Terminal for a reactor's winding lead, carrying 36 A continuously. Customers bolt an M8 cable lug to it.

From the bolt hole's axis:
- Hole 8.4 mm, with a flat seat for a 16 mm washer; tightened to 18 to 22 Nm.
- The lead is enamelled copper strip, 5.6 x 3 mm, stripped at its end. It arrives straight and parallel to the part's face, and its end is 16 mm from the hole. The joint must be finished by 30 mm.
- The joint must survive short-circuit heating, so no soft solder.
- A heat-shrink sleeve of 16 mm bore is slipped over the finished terminal from the bolt end, then shrunk over the joint.

Copper ETP conducts well and brazes directly to the copper lead. The terminal is flat, 2 mm thick, and one press stroke pierces and blanks it. It stays unplated so that the braze wets it.

**Palm:** 17 mm wide with a round end, which seats the 16 mm washer. Beside the 8.4 mm hole, (17 − 8.4) × 2 = 17 mm² remains, so 36 A gives 2.1 A/mm². Its girth is 38 mm, and the sleeve's bore has a circumference of 50 mm, so the sleeve slips over.

**Tongue:** 12 mm wide, so the 5.6 mm strip has over 3 mm to spare on each side. It ends 28 mm from the hole. The lead overlaps it from 16 to 28 mm, a lap of 12 mm, four times the strip's thickness.

Between them the sides taper from 6 to 16 mm, with 2 mm radii at the corners, so the sleeve meets no sharp shoulder there.

The model, in FreeCAD:

```python
"""Lug. The hole is the origin and the tongue lies toward +y."""

import FreeCAD as App
import Part
from FreeCAD import Vector

LUG_T = 2
LUG_HOLE = 8.4
PALM_W = 17
SHOULDER = 6
TONGUE_W = 12
LAP_AT = 16
LUG_L = 28

w, n = PALM_W / 2, TONGUE_W / 2
points = [(w, 0), (w, SHOULDER), (n, LAP_AT), (n, LUG_L), (-n, LUG_L), (-n, LAP_AT), (-w, SHOULDER), (-w, 0)]
sides = Part.makePolygon([Vector(x, y, 0) for x, y in points])
palm = Part.Arc(Vector(-w, 0, 0), Vector(0, -w, 0), Vector(w, 0, 0)).toShape()
outline = Part.Wire(sides.Edges + [palm])
lug = Part.Face(outline).extrude(Vector(0, 0, LUG_T))

# upright edges at the shoulders and along the tongue
corners = [
    e for e in lug.Edges
    if abs(e.CenterOfMass.z - LUG_T / 2) < 1e-6 and e.CenterOfMass.y > SHOULDER / 2
]
lug = lug.makeFillet(LUG_T, corners)
lug = lug.cut(Part.makeCylinder(LUG_HOLE / 2, LUG_T))

result = lug
Part.show(result)
```
